- Keeps fingers and sleeves off the teeth of a small steel locking wheel at the wrist of an artificial hand. It turns with the wheel, 45° to and fro.
- Datum: the wheel's centre and outer face. The wheel is 24 mm across the teeth and 3 mm thick, and its teeth are 1 mm high. It has a 2.7 mm through hole 7.5 mm from the centre, at 0°.
- A pawl works on the teeth with its nose between 23° and 68°, and the hook behind the nose lies over them down to 17°. It can float 0.3 mm out past the wheel's face and must always reach the tooth roots.
- A fixed cover lies 1.3 mm above the face, with a rim at 13 mm radius. Its central boss, 11 mm in diameter, comes down to 0.3 mm above the face.
- No load beyond a finger's touch; sweat and rain.
- 5 a year.

There is 1.3 mm between wheel and cover, so the guard is a flat ring 1 mm thick. Its diameter of 24.6 mm stands 0.3 mm over the tooth tips and stays inside the cover's rim. The bore of 11.7 mm clears the boss.

The pawl can float out past the wheel's face, and a full ring would then catch its nose before it reached the root. From 11° to 80° the rim is therefore cut back to 10.3 mm radius, 0.7 mm below the roots. That is 12° more than the pawl needs at the upper end and 6° more at the lower, where the hook lies behind the nose.

The cut only helps if it stays in front of the pawl. A peg, 2.4 mm in diameter and 2 mm long, sits in the wheel's hole and sets the angle. The cover leaves only 0.3 mm of lift, so the peg can't come out and no screw is needed.

With so little load, PETG printed flat with the peg upward is enough.

The part in CadQuery (millimetres):

```python
"""Guard spacer. It stands over the teeth that the skin can reach, and lies below the roots of those that the pawl works on."""

import math
import cadquery as cq

WRIST_RAISED = 15  # the open hand stands this far above the line of the forearm
WRIST_TRAVEL = 45
PLAY = 0.35  # between printed faces that move
LEAD_IN = 0.3
WHEEL_D = 24
TOOTH_H = 1
GUARD_D, GUARD_T, GUARD_SPARE = 24.6, 1, 12  # its rim is cut back under the pawl's way, and this far to each side
GUARD_PEG_AT = (7.5, 0)
GUARD_PEG_D = 2.4
GUARD_PEG_L = 2
PAWL_ANGLE = 53
COVER_BEARING_D = 11


def polar(r, angle, centre=(0, 0)):
    return (centre[0] + r * math.cos(math.radians(angle)), centre[1] + r * math.sin(math.radians(angle)))


def sector(r, start, end, height):
    return (
        cq.Workplane("XY")
        .lineTo(*polar(r, start))
        .threePointArc(polar(r, (start + end) / 2), polar(r, end))
        .close()
        .extrude(height)
    )


opened = PAWL_ANGLE + WRIST_RAISED
peg = (
    cq.Workplane("XY")
    .center(*GUARD_PEG_AT)
    .circle(GUARD_PEG_D / 2)
    .extrude(-GUARD_PEG_L)
    .faces("<Z")
    .edges()
    .chamfer(LEAD_IN)
)

result = (
    cq.Workplane("XY")
    .circle(GUARD_D / 2)
    .extrude(GUARD_T)
    .cut(sector(GUARD_D, opened - WRIST_TRAVEL - GUARD_SPARE, opened + GUARD_SPARE, GUARD_T))
    .union(cq.Workplane("XY").circle(WHEEL_D / 2 - TOOTH_H - 2 * PLAY).extrude(GUARD_T))
    .faces(">Z")
    .workplane(origin=(0, 0, 0))
    .hole(COVER_BEARING_D + 2 * PLAY)
    .union(peg)
)
```
